If a hung stage light drops 300 mm, a safety wire catches it by this part. The peak pull is 5,000 N, parallel to the bulkhead and straight towards the light's base, which is uppermost when hung.

- It fixes to the inner face of the right bulkhead, 1.5 mm mild steel, by four M6 screws at y 34 and 90, z 44 and 82 (y rearwards from the light's mid-depth, z up from the underside of its feet).
- A round nut, 8 mm across, stands out of the bulkhead at (91, 62).
- The wire's hook needs an eye of at least 14 mm, clear of the rear panel's outer face at y 112.
- The panel's opening for it is 34 mm high, centred on z 62, and 6.5 mm wide from the bulkhead's outer face.
- It must not reach beyond y 168.
- Bare hands and wires touch it. Indoor use.
- Yearly number: 2,000.

The pull lies in the bulkhead's plane, so a flat plate bolted against it bends neither part sideways. I choose 4 mm S355 steel, laser cut, tumbled to round the edges that hands and wire touch, and zinc plated.

The eye is 16 mm, centred at (130, 62), which leaves 10 mm between its edge and the panel. The neck is 32 mm high to pass the opening. At its root, 22 mm from the eye's centre, the stress is 5,000 × 22 / (4 × 32² / 6) = 161 MPa, under half of yield.

Inside, the plate spreads to 58 mm to take the four screws. The eye is 68 mm behind their centre, so the worst screw carries 3.6 kN. That is 400 MPa of bearing in the thin bulkhead: the holes may stretch in a fall, and the light must then be inspected. A 10 mm hole clears the round nut.

The part in CadQuery (millimetres):

```python
"""Anchor plate. The safety wire's lug. It is bolted flat on the right bulkhead, so that a fall loads both in their own plane."""

import cadquery as cq

BACK = 112
ANCHOR_T, ANCHOR_EYE, ANCHOR_D, ANCHOR_R = 4, (130, 62), 16, 16  # the safety wire's lug
ANCHOR_HOLES = [(y, z) for y in (34, 90) for z in (44, 82)]
CAP_HOLE = (91, 62)
CLEAR = {2.5: 2.9, 3: 3.4, 4: 4.5, 5: 5.5, 6: 6.6}


def holes(places, d, reach=7):
    """Round holes through the sheet at these places."""
    return cq.Workplane("XY").pushPoints(places).circle(d / 2).extrude(reach, both=True)


def rounded(points, radii, thickness):
    plate = cq.Workplane("XY").polyline(points).close().extrude(thickness)
    for (x, y), radius in zip(points, radii):
        corner = cq.selectors.NearestToPointSelector((x, y, thickness / 2))
        plate = plate.edges(corner).fillet(radius)
    return plate


(front, low), *_, (rear, high) = ANCHOR_HOLES
(y, z), r, edge = ANCHOR_EYE, ANCHOR_R, 10
outline = [(front - edge, low - edge), (rear + edge - 2, low - edge), (BACK - 4, z - r), (y + r, z - r),
           (y + r, z + r), (BACK - 4, z + r), (rear + edge - 2, high + edge), (front - edge, high + edge)]
result = (
    rounded(outline, [8, 8, 4, r - 1, r - 1, 4, 8, 8], ANCHOR_T)
    .cut(holes([ANCHOR_EYE], ANCHOR_D))
    .cut(holes(ANCHOR_HOLES, CLEAR[6]))
    .cut(holes([CAP_HOLE], 10))  # clears the bulkhead's round nut
)
```
